Two halves of a pair of hair scissors are held together by this screw. The rear half turns on it; the front half must keep it from turning, so that cutting can't loosen the dial. Heights are along the pivot axis from the plane between the halves, positive to the front.

- Washer: 7 mm outside, 4.1 inside, from −2.4 to −2.1; the screw pulls on its rear face.
- Rear half: round 4 mm bore from −2.1 to 0, to turn with little play. A recess 7.2 mm across, from −2.5 to −2.1, holds the washer, and the head must fit into it.
- Front half: 3.2 mm square hole with 0.4 mm corners, from 0 to 2.5. The screw must slide in it, and mustn't clamp against this half's rear face.
- Dial: M3 × 0.35 thread, from 2.65 to 7.0.
- Loads: 19 N along the axis, 200 N across it.
- Exposed to water and disinfectant; the head shows.
- Quantity: 6,000 a year.

Turning suits a round screw with one milled neck, and stainless 303 cuts well and resists water. Gold over nickel finishes the visible ends.

The journal is 3.97 mm, for 0.03 mm of play. Over the 1.7 mm that bears in the bore, 200 N gives 30 MPa. The neck is 3.13 mm square, with 0.07 mm of play so that it still slides when plated. That play lets the screw turn about 3° in all, a small part of a turn of the dial.

The flats start 0.4 mm behind the plane between the halves. The journal's shoulder therefore stays inside the rear half's bore and cannot seat on the front half, which would take the dial's pull away from the blades.

A relief 2.5 mm across and 1.1 mm long lets the threading tool run out. The head is 7 mm across, to match the washer, and domed because fingers touch it.

CAD program (OpenSCAD, mm):

```openscad
// Pivot screw.

$fn = 96;

HALF_T = 2.5; // thickness at the pivot
BORE_D = 4;
JOURNAL_PLAY = 0.03;
SEAT_DEPTH = 0.4;
KEY = 3.2;
KEY_PLAY = 0.07;
WASHER_T = 0.3;
HEAD_D = 7;
HEAD_RIM = 1.2;
HEAD_H = 1.5;
THREAD_D = 3;
RELIEF_D = 2.5;
RELIEF_W = 1.1;
HEAD_Z = SEAT_DEPTH - HALF_T - WASHER_T;
NECK_Z = [-0.4, 2.3]; // the square neck; the round journal ends inside its bore, so that its shoulder never seats on the front half
SCREW_END_Z = 7.3;
SCREW_DOME = 0.3;
LEAD_IN = 0.25; // on the neck's front end

journal = (BORE_D - JOURNAL_PLAY) / 2;
thread = THREAD_D / 2;
relief = RELIEF_D / 2;
neck_end = NECK_Z[1];
thread_start = NECK_Z[1] + RELIEF_W;

eps = 0.01;
dome_steps = 16;

// Radius of a spherical dome of height h on a circle of radius r.
function dome_radius(r, h) = (r^2 + h^2) / (2 * h);

// Point i of a dome's profile, from its apex (0) to its rim (dome_steps), as [radius, distance from the apex plane].
function dome_point(r, h, i) =
    let (R = dome_radius(r, h), a = asin(r / R) * i / dome_steps)
    [R * sin(a), R * (1 - cos(a))];

module screw() {
    rotate_extrude()
        polygon([
            for (i = [0 : dome_steps])
                [0, HEAD_Z - HEAD_H] + dome_point(HEAD_D / 2, HEAD_H - HEAD_RIM, i),
            [HEAD_D / 2, HEAD_Z],
            [journal, HEAD_Z],
            [journal, neck_end - LEAD_IN],
            [journal - LEAD_IN, neck_end],
            [relief, neck_end],
            [relief, thread_start],
            [thread, thread_start],
            for (i = [dome_steps : -1 : 0])
                let (p = dome_point(thread, SCREW_DOME, i))
                [p[0], SCREW_END_Z - p[1]]
        ]);
}

module around_neck() {
    translate([0, 0, NECK_Z[0]])
        linear_extrude(neck_end - NECK_Z[0] + eps)
            difference() {
                circle(d = HEAD_D);
                square(KEY - KEY_PLAY, center = true);
            }
}

difference() {
    screw();
    around_neck();
}
```
